The rod carries a gripper piston's force, 1,005 N pushing and 844 N pulling, through a polyurethane seal and an acetal liner for 16 mm rods, over a 60 mm stroke in dusty air. Its datum is the shoulder that pushes the driver: there it enters a slot 11.8 mm wide and 2.3 mm deep, then a 9.8 mm hole through a 2.4 mm web, where a washer with an M6 screw must be clamped without gripping the web. At the other end an aluminium magnet holder seats 78.7 mm from the datum, with a 10 mm bore whose edge is chamfered 0.6 mm; the piston behind it has a 10 mm seat that ends 7.3 mm past the holder's shoulder, and in its mouth a 12.4 mm recess, 2.8 to 4.8 mm past the same shoulder, whose 10 x 1.5 mm O-ring must seal on the rod. An M6 screw clamps both with 5 kN. Annual need: 1,600.

Direct stress in the running length is only about 5 MPa, so the ends and the running surface decide the design. The rod is turned from C45, induction hardened, ground to 15.94 mm and hard chromed to 15.97 mm, a surface that seals and dust wear slowly.

The holder's shoulder needs the full 16 mm. After the chamfers, a ring from 11.2 to 15.1 mm remains, about 81 mm², so 5 kN presses the aluminium with some 61 MPa. A 12 mm rod would leave no ring at all. The spigot is 7 mm long and stops 0.3 mm short of the piston's seat, so the clamping force goes through the holder. At 9.94 mm across it squeezes the piston's O-ring by 18%, and a 30° lead at its tip lets the ring slide on unhurt.

At the driver, two flats 11 mm apart keep the rod from turning. They lie on a 14.6 mm neck, with a 30° lead up to full size, so their edges never touch the seal's lip. The stub is 9 mm across and 2.6 mm long, which leaves 0.2 mm of end play at the web.

CAD program (OpenSCAD, mm):

```openscad
// Piston rod. Origin: the shoulder that pushes the driver; the stub is at -Z, the spigot for the piston at +Z.

$fn = 96;
eps = 0.01;

PITCH = 1.0; // M6, ISO metric coarse
DRILL_ANGLE = 140;
BREAK = 0.4; // broken edges and lead-ins
SEAL_LEAD = tan(30); // slope of a lead-in that a seal passes
SLIP = 0.06; // off the diameter of what is pushed into a seat
LENGTH = 176;
JAW_L = 102.5;
JAW_INSET = 0.2;
JAW_X = LENGTH / 2 - JAW_INSET - JAW_L; // inner end, open
DRIVER_T = 12.5;
M6 = 6;
M6_MOUTH = 6.6;
M6_THREAD = 14;
M6_DEPTH = 17;
ROD_END_PLAY = 0.2;
STUB_D = 9;
FLAT_AF = 11;
DRIVER_SLOT = 2.3;
ROD_CBORE = 7.8;
STUB_L = DRIVER_T - DRIVER_SLOT - ROD_CBORE + ROD_END_PLAY;
PISTON_X = 64.5; // face toward the rod, open
HOLDER_H = 4;
DAMPER_RECESS = 1.2;
HOLDER_X = PISTON_X - HOLDER_H;
// nominal, and as ground; the chrome adds 0.03, which gives 16 f8
ROD = 16;
ROD_D = 15.94;
SPIGOT_D = 10;
SPIGOT_L = 7;
SPIGOT_R = 0.6;
// the flats lie on a neck that passes the rod seal's lip without touching it
ROD_NECK_D = 14.6;
FLAT_L = 2.5;
ROD_LEAD = (ROD_D - ROD_NECK_D) / 2 / SEAL_LEAD;
ROD_X = JAW_X - DRIVER_SLOT;
ROD_L = HOLDER_X + DAMPER_RECESS - ROD_X; // between the shoulders

spigot = SPIGOT_D - SLIP;
end = ROD_L + SPIGOT_L;

// Tap drill of a coarse thread.
function core(thread) = thread - PITCH;

// Height of a drill's point.
function point(d) = d / 2 / tan(DRILL_ANGLE / 2);

// Points of an arc about c, from angle a to angle b.
function arc(c, r, a, b, n = 16) =
    [for (i = [0:n]) let (t = a + (b - a) * i / n) c + r * [cos(t), sin(t)]];

// A tapped hole down from z = 0, countersunk to mouth, and ending in the drill's point.
module tapped(thread, length, depth, mouth) {
    drill = core(thread);
    rotate_extrude()
        polygon([
            [0, eps],
            [mouth / 2, eps],
            [mouth / 2, 0],
            [thread / 2, -(mouth - thread) / 2],
            [thread / 2, -length],
            [drill / 2, -length],
            [drill / 2, -depth],
            [0, -depth - point(drill)]
        ]);
}

module turned() {
    rotate_extrude()
        polygon(concat(
            [
                [0, -STUB_L],
                [STUB_D / 2 - BREAK / 2, -STUB_L],
                [STUB_D / 2, BREAK / 2 - STUB_L]
            ],
            arc([STUB_D / 2 + BREAK, -BREAK], BREAK, 180, 90),
            [
                [ROD_NECK_D / 2 - BREAK, 0],
                [ROD_NECK_D / 2, BREAK],
                [ROD_NECK_D / 2, FLAT_L],
                [ROD_D / 2, FLAT_L + ROD_LEAD],
                [ROD_D / 2, ROD_L - BREAK],
                [ROD_D / 2 - BREAK, ROD_L]
            ],
            arc([spigot / 2 + SPIGOT_R, ROD_L + SPIGOT_R], SPIGOT_R, 270, 180),
            [
                [spigot / 2, end - BREAK / SEAL_LEAD],
                [spigot / 2 - BREAK, end],
                [0, end]
            ]
        ));
}

difference() {
    turned();

    // flats
    for (a = [0, 180])
        rotate([0, 0, a])
            translate([FLAT_AF / 2, -ROD / 2, -eps])
                cube([ROD, ROD, FLAT_L + eps]);

    translate([0, 0, -STUB_L])
        rotate([180, 0, 0])
            tapped(M6, M6_THREAD, M6_DEPTH, M6_MOUTH);
    translate([0, 0, end])
        tapped(M6, M6_THREAD, M6_DEPTH, M6_MOUTH);
}
```
